Air must not pass the moving vane of a swing actuator, nor escape along its shaft. Design the rubber that does both, carried by the plastic vane. Sizes are from the chamber's middle on the shaft axis.
- Chamber: 43.5 mm radius, side walls at ±12.5 mm, rim corners of 11.5 mm radius, lightly drafted, greased, without joints.
- Vane: a 4 mm thick arm whose edges stop 3 mm short of the walls; on each hub end a seat at ±9.5 mm, from 12.7 mm radius to the hub's outside at about 14.7 mm. A web 4 mm thick, in the middle plane square to the shaft, stiffens the arm from the hub out to 36 mm, where it is still 9.6 mm wide; its sides may stay bare.
- The shaft's bores are chamfered out to 12.3 mm radius where they meet the side walls.
- A rubber saddle rubs across the hub's outside, up to both walls.
- 8 bar from either side in turn, starting at 2 bar; half a turn, two cycles a second.
- -10 to +60 °C; 20,000 a year.

A loose seal would need grooves, and would leave gaps where arm meets hub. I mould nitrile rubber round the primed vane, so arm seal and shaft seals are one piece with no joint between them.

Pressure comes from both sides in turn, so two lips run round the arm's edge, one leaning toward each room. The air gets under the lip that faces it and presses it on the wall. Each lip stands 0.6 mm into the nominal wall, which takes up the chamber's draft and still seals at low pressure.

A jacket 7.4 mm thick covers the blade and ends 2.2 mm short of the wall, so on the arm only the lips rub.

On each hub face a ring fills the seat from 12.7 mm radius outward and also stands 0.6 mm into the side wall. Its crest starts at 13.2 mm, clear of the bore's chamfer. The ring's outside continues the hub's, so the saddle runs from one onto the other.

The part in CadQuery (millimetres):

```python
"""Vane seal."""

import math
import cadquery as cq

DRAFT = 1
ROOM_R, ROOM_HALF, ROOM_ROUND = 43.5, 12.5, 11.5
FINE_DRAFT = 0.6  # on faces that seal or fit as they leave the tool
SQUEEZE = 0.6  # how far the lips and rings stand into the walls
HUB_R = 14.7
RING_IN, RING_EDGE = 12.7, 0.5
RING_SHOULDER = ROOM_HALF + SQUEEZE - RING_EDGE  # the saddle's track ends here, at the wall
BLADE_T, BLADE_GAP, ROOT_R = 4, 3, 14.2
ROOT_ROUND = 0.8
WEB_END, WEB_TIP = 36, 4.8
JACKET_T, JACKET_GAP = 7.4, 2.2
LIP = [(1.5, -0.5), (3.1, SQUEEZE), (3.4, SQUEEZE), (3.7, 0), (2.4, -1.3), (2.4, -BLADE_GAP)]  # from the blade's middle, and into the wall


def tan(angle):
    return math.tan(math.radians(angle))


def polar(radius, angle):
    return radius * math.cos(math.radians(angle)), radius * math.sin(math.radians(angle))


def turned(points):
    """A body of revolution about z from its (r, z) corners."""
    return cq.Workplane("XZ").polyline(points).close().revolve(360, (0, 0, 0), (0, 1, 0))


def sweep_section(grow, half):
    """The chamber's section from the axis to the rim, reaching half to each side of the XZ plane."""
    return (
        cq.Workplane("XY")
        .box(ROOM_R + grow, 2 * half, 2 * (ROOM_HALF + grow), centered=(False, True, True))
        .edges("|Y and >X")
        .fillet(ROOM_ROUND + grow)
    )


def hub_radius(z):
    return HUB_R - (ROOM_HALF - BLADE_GAP - z) * tan(FINE_DRAFT)


def make_vane():
    """The blade with its root and web, as far as the seal is moulded round them."""
    angle = math.degrees(math.asin((BLADE_T / 2 + ROOT_ROUND) / (ROOT_R + ROOT_ROUND)))
    root_x = polar(ROOT_R + ROOT_ROUND, angle)[0]
    blade = (
        cq.Workplane("XY")
        .moveTo(0, -ROOT_R)
        .threePointArc(polar(ROOT_R, -45), polar(ROOT_R, -angle))
        .tangentArcPoint((root_x, -BLADE_T / 2), relative=False)
        .lineTo(ROOM_R, -BLADE_T / 2)
        .lineTo(ROOM_R, BLADE_T / 2)
        .lineTo(root_x, BLADE_T / 2)
        .tangentArcPoint(polar(ROOT_R, angle), relative=False)
        .threePointArc(polar(ROOT_R, 45), (0, ROOT_R))
        .close()
        .extrude(ROOM_HALF, taper=FINE_DRAFT)
        .intersect(sweep_section(-BLADE_GAP, ROOT_R + 1))
    )
    # a web in the middle plane carries the blade's load to the hub
    web = (
        cq.Workplane("XY")
        .center(WEB_END / 2, 0)
        .rect(WEB_END, 2 * WEB_TIP)
        .extrude(BLADE_T / 2, taper=DRAFT)
    )
    return blade.union(web).mirror("XY", union=True)


def seal_outside():
    """A jacket on the blade, two lips round its edge that the air presses onto the wall, and a ring on each end of the hub."""
    seat, top, start = ROOM_HALF - BLADE_GAP, ROOM_HALF + SQUEEZE, RING_IN + RING_EDGE
    wall = (
        cq.Workplane("XZ")
        .moveTo(start, ROOM_HALF)
        .lineTo(ROOM_R - ROOM_ROUND, ROOM_HALF)
        .tangentArcPoint((ROOM_R, ROOM_HALF - ROOM_ROUND), relative=False)
        .lineTo(ROOM_R, ROOM_ROUND - ROOM_HALF)
        .tangentArcPoint((ROOM_R - ROOM_ROUND, -ROOM_HALF), relative=False)
        .lineTo(start, -ROOM_HALF)
    )
    seal = (
        cq.Workplane("YZ", origin=(start, 0, ROOM_HALF))
        .polyline([(-y, z) for y, z in LIP] + LIP[::-1])
        .close()
        .sweep(wall, transition="transformed")
        .union(sweep_section(-JACKET_GAP, JACKET_T / 2))
    )
    for side in (-1, 1):
        rim = hub_radius(side * seat)
        ring = [(RING_IN, seat), (rim, seat), (rim, RING_SHOULDER), (rim - RING_EDGE, top), (start, top), (RING_IN, RING_SHOULDER)]
        seal = seal.union(turned([(r, side * z) for r, z in ring]))
    return seal.cut(cq.Workplane("XY").circle(RING_IN).extrude(ROOM_R, both=True))


result = seal_outside().cut(make_vane())
```
